Technicians wind a small positioning stage with bare fingers, and this is what they hold. All distances are from the shoulder, a 45 degree cone, at the end of the screw's journal.

- Beyond the shoulder stands a spigot, 3.98 mm across and 9 mm long. It has a flat 1.5 mm from the axis and 4.5 mm long, centred at 3 mm.
- Behind the shoulder sit two thin nuts, 8 mm across flats, from 1 to 6 mm back. They set the screw's end play and must stay untouched when the knob comes off.
- Just behind the nuts, 6 mm back, is a fixed plastic flange that the knob must not rub on.
- The axis is 10 mm above the plane of the mounting plate. The knob overhangs that plate's edge, so fingers reach all round it.
- It may reach 25 mm beyond the shoulder.
- Torque is about 0.1 N m in use and 0.6 N m when forced.
- Yearly need: 1,500.

Drawn brass bar can be bought with a straight knurl, so the grip costs no operation. The head is 18 mm across and 10.5 mm long, with 58 ribs at about 1 mm pitch. It stays 1 mm above the plate's plane, and 0.6 N m asks 67 N at its rim.

The 15 mm hub is turned below the knurl's root. A recess 10 mm wide and 5.5 mm deep covers the nuts. The bore's edge in its floor seats on the shoulder, which leaves the hub 0.5 mm clear of the plastic flange.

The 4 H7 bore goes 16 mm deep from the hub's front, and the spigot ends 1.5 mm short of its floor. A radial M4 hole meets the middle of the flat, 8.5 mm from the front. There the hub wall is 5.5 mm thick, enough for a short set screw to sit below the surface. Loosening that one screw frees the knob and leaves the nuts alone.

The part in FreeCAD (millimetres):

```python
"""Knob. z = 0 is the hub's front, 5.5 mm behind the shoulder, and z runs outward to the head."""

from math import radians, tan

import FreeCAD as App
import Part
from FreeCAD import Vector

EDGE = 0.3  # chamfer on the hub's front rim
END_CHAMFER = 0.5
KNOB_BORE = 4  # H7
HEAD_D, HEAD_L, HUB_D, HUB_L = 18, 10.5, 15, 11.5
KNURLS, KNURL_DEPTH, KNURL_ANGLE = 58, 0.4, 90  # straight knurl of 1 mm pitch, DIN 82 RAA
RECESS_D, RECESS_DEPTH = 10, 5.5  # over the lock nuts
KNOB_BORE_DEPTH, KNOB_SCREW_AT = 16, 8.5
SET_D = 4

head = Part.makeCylinder(HEAD_D / 2, HEAD_L, Vector(0, 0, HUB_L))
head = head.makeChamfer(END_CHAMFER, [e for e in head.Edges if isinstance(e.Curve, Part.Circle)])

cut_depth = 1.1 * KNURL_DEPTH  # the grooves run out past the head's surface
half = cut_depth * tan(radians(KNURL_ANGLE / 2))
root = HEAD_D / 2 - KNURL_DEPTH
profile = Part.makePolygon([
    Vector(root, 0, HUB_L),
    Vector(root + cut_depth, -half, HUB_L),
    Vector(root + cut_depth, half, HUB_L),
    Vector(root, 0, HUB_L),
])
groove = Part.Face(profile).extrude(Vector(0, 0, HEAD_L))
head = head.cut([groove.rotated(Vector(), Vector(0, 0, 1), i * 360 / KNURLS) for i in range(KNURLS)])

hub = Part.makeCylinder(HUB_D / 2, HUB_L)
hub = hub.makeChamfer(EDGE, [e for e in hub.Edges if e.CenterOfMass.z < EDGE])
knob = head.fuse(hub).removeSplitter()

recess = Part.makeCylinder(RECESS_D / 2, RECESS_DEPTH)
bore = Part.makeCylinder(KNOB_BORE / 2, KNOB_BORE_DEPTH)
bore.rotate(Vector(), Vector(0, 0, 1), -90)  # seam opposite the set screw
knob = knob.cut(recess).cut(bore)

# thread for the set screw
set_hole = Part.makeCylinder(SET_D / 2, HUB_D)
set_hole.Placement = App.Placement(
    Vector(0, 0, KNOB_SCREW_AT),
    App.Rotation(Vector(0, 0, 1), Vector(1, 0, 0), Vector(0, 1, 0)),
)
knob = knob.cut(set_hole)

result = knob
Part.show(result)
```
